- Holds a 5 g loudspeaker up against its seat in a toy's head, without buzz.
- Datum: centre of the speaker magnet's rear face, z = 0, +z toward the speaker. All mm.
- Magnet: 13 across; it stands 2 out from the speaker's frame.
- A soft foam pad, 12 across and 1.5 thick, goes between magnet and this part, squeezed by 0.5.
- Two bosses, 4.4 across, at x ±18.8 with faces at z −1, bored for 2 × 6 tapping screws driven from behind.
- A folded ribbon cable passes behind: within 8 of the middle nothing may go below z −3.5.
- The toy is dropped from 850 mm, in any direction.
- 50,000 a year.

The squeezed pad fills the 1 mm between magnet and clamp. It takes up tolerances and stops rattle, so the part itself can be a plain stiff bar.

It is moulded in ABS, 1.6 thick and 7 wide, with a 2.3 hole at each end. Its front face lies on the bosses at z −1, so the screws set the squeeze without any feel from the assembler. The rear face is at z −2.6, 0.9 clear of the cable's limit.

A sideways drop throws the heavy magnet aside. A ring with a 13.4 bore and a 1.2 wall therefore rises 2.2 from the bar. It overlaps the magnet by 1.2 and has 0.2 of play round it. The bar widens to the ring's 15.8 in the middle.

The part in CadQuery (millimetres):

```python
"""Speaker clamp. A bar with a cup for the speaker's magnet. Here z = 0 is the bar's front face, which lies at z -1 from the brief's datum"""

import cadquery as cq

SIDES = 1, -1
SMALL_CLEAR = 2.3
MAGNET_D = 13
CLAMP_X = 18.8
CLAMP_T = 1.6

clamp = (
    cq.Workplane("XY")
    .slot2D(2 * CLAMP_X + 7, 7)
    .extrude(-CLAMP_T)
    .union(
        cq.Workplane("XY", origin=(0, 0, -CLAMP_T))
        .circle(MAGNET_D / 2 + 1.4)
        .extrude(CLAMP_T + 2.2)
    )
    .cut(cq.Workplane("XY").circle(MAGNET_D / 2 + 0.2).extrude(2.2))
    .cut(
        cq.Workplane("XY")
        .pushPoints([(side * CLAMP_X, 0) for side in SIDES])
        .circle(SMALL_CLEAR / 2)
        .extrude(-CLAMP_T)
    )
)

result = clamp
```
